A crosswise plastic beam carries a robot's flipper hinge, and this connector holds one end of it to a side beam. The datum is the M3 screw in the side beam, at the outer face of its upright wall. From there the crosswise beam's M3 screw is 10 mm rearward and 6 mm inboard. It is vertical, and the flat face it clamps against looks down, 3 mm above the datum.

At the front bumper the datum is instead the M3 screw in the bumper beam, at the rear face of its upright wall. The second screw is then in the side beam, 9.5 mm up and 9 mm rearward, and its clamping face is 1 mm outboard of the datum. This hand serves the hinge on the robot's left and the bumper on its right. Channels in the beams are 6.2 mm wide and 4 mm deep; one opening is 6.2 x 2.25 mm.

A stalled flipper lifts with 19 N, acting 7 mm behind the crosswise beam's screw. Dry indoor use. The yearly need is 2,000 of this hand, and as many mirrored.

The two clamping faces are square to each other and the screws are offset, so a plain angle cannot reach both. A flat tongue lies on the side beam, and an ear bent up from its long edge clamps under the crosswise beam's flat face. Both are 6 mm wide and 2 mm thick for the channels.

Oval holes cover both positions: 5 to 10 mm along the tongue, and 8 to 9 mm up the ear from the tongue's outer face.

To keep the ear within the 6 mm width, the inner bend radius is only 1 mm. That calls for DC01 steel. A 1 mm slit runs just past the bend line and frees the ear from the tongue.

The slit leaves a 2.9 mm neck. There 19 × 8.8 = 167 N mm gives 167 / (2 × 2.9² / 6) = 60 MPa. With twist it is roughly 100 MPa, an estimate to be tested. Case hardening strengthens the neck, and zinc protects it. Electroplating can make hardened steel brittle with hydrogen, so the parts must be baked straight after it.

Laser cutting and forming suit 2,000 a year.

The part in CadQuery (millimetres):

```python
"""Twisted bracket.

The origin lies on the tongue's outer face, under the ear's middle; x runs along the tongue and z up the ear.
At the hinge the brief's datum is at (10, 0, 2), with x forward, y up and z inboard.
"""

import cadquery as cq

HOLE = 3.2  # M3 clearance
STRIP_W, STRIP_T = 6, 2  # width and thickness of tongue and ear
CORNER_R = 1
TWIST_R = 1  # twisted brackets are case-hardened steel, as aluminium would crack at this radius
TONGUE_L, TONGUE_OVAL = 13, (5, 10)  # twisted bracket, from the middle of its ear
EAR_EYE, EAR_OVAL = 9, (8, 9)
RELIEF_X, RELIEF_W, RELIEF_Y, RELIEF_Z, RELIEF_R = 1.3, 1, -0.1, 4.5, 0.4  # a slit frees the ear for bending

half = STRIP_W / 2
ear_top = EAR_EYE + half
inner = half - STRIP_T

# foot and upturned ear
part = (
    cq.Workplane("YZ")
    .polyline([(-half, 0), (half, 0), (half, ear_top), (inner, ear_top), (inner, STRIP_T), (-half, STRIP_T)])
    .close()
    .extrude(half, both=True)
)
part = part.edges("|X").edges(">Y").edges("<Z").fillet(TWIST_R + STRIP_T)
part = part.edges("|X").edges(cq.selectors.NearestToPointSelector((0, inner, STRIP_T))).fillet(TWIST_R)

# relief slit
relief = (
    cq.Workplane("XZ", origin=(0, half, 0))
    .polyline([(RELIEF_X, 0), (half, 0), (half, RELIEF_Z + half - RELIEF_X), (RELIEF_X, RELIEF_Z)])
    .close()
    .extrude(half - RELIEF_Y)
)
tongue = cq.Workplane("XY", origin=(RELIEF_X + RELIEF_W, -half, 0)).box(
    TONGUE_L - RELIEF_X - RELIEF_W, STRIP_W, STRIP_T, centered=False
)
part = part.cut(relief).union(tongue)
part = (
    part.edges("|Z")
    .edges(
        cq.selectors.BoxSelector(
            (RELIEF_X - 0.1, RELIEF_Y - 0.1, 0),
            (RELIEF_X + RELIEF_W + 0.1, RELIEF_Y + 0.1, STRIP_T),
        )
    )
    .fillet(RELIEF_R)
)

# outer corners of tongue, foot and ear
part = part.edges("(|Z and >X) or (|Z and <X and <Y) or (|Y and >Z)").fillet(CORNER_R)

# M3 adjusting holes
tongue_hole = (
    cq.Workplane("XY")
    .moveTo(sum(TONGUE_OVAL) / 2, 0)
    .slot2D(TONGUE_OVAL[1] - TONGUE_OVAL[0] + HOLE, HOLE)
    .extrude(STRIP_T)
)
ear_hole = (
    cq.Workplane("XZ", origin=(0, half, 0))
    .moveTo(0, sum(EAR_OVAL) / 2)
    .slot2D(EAR_OVAL[1] - EAR_OVAL[0] + HOLE, HOLE, 90)
    .extrude(STRIP_T)
)

result = part.cut(tongue_hole).cut(ear_hole)
```
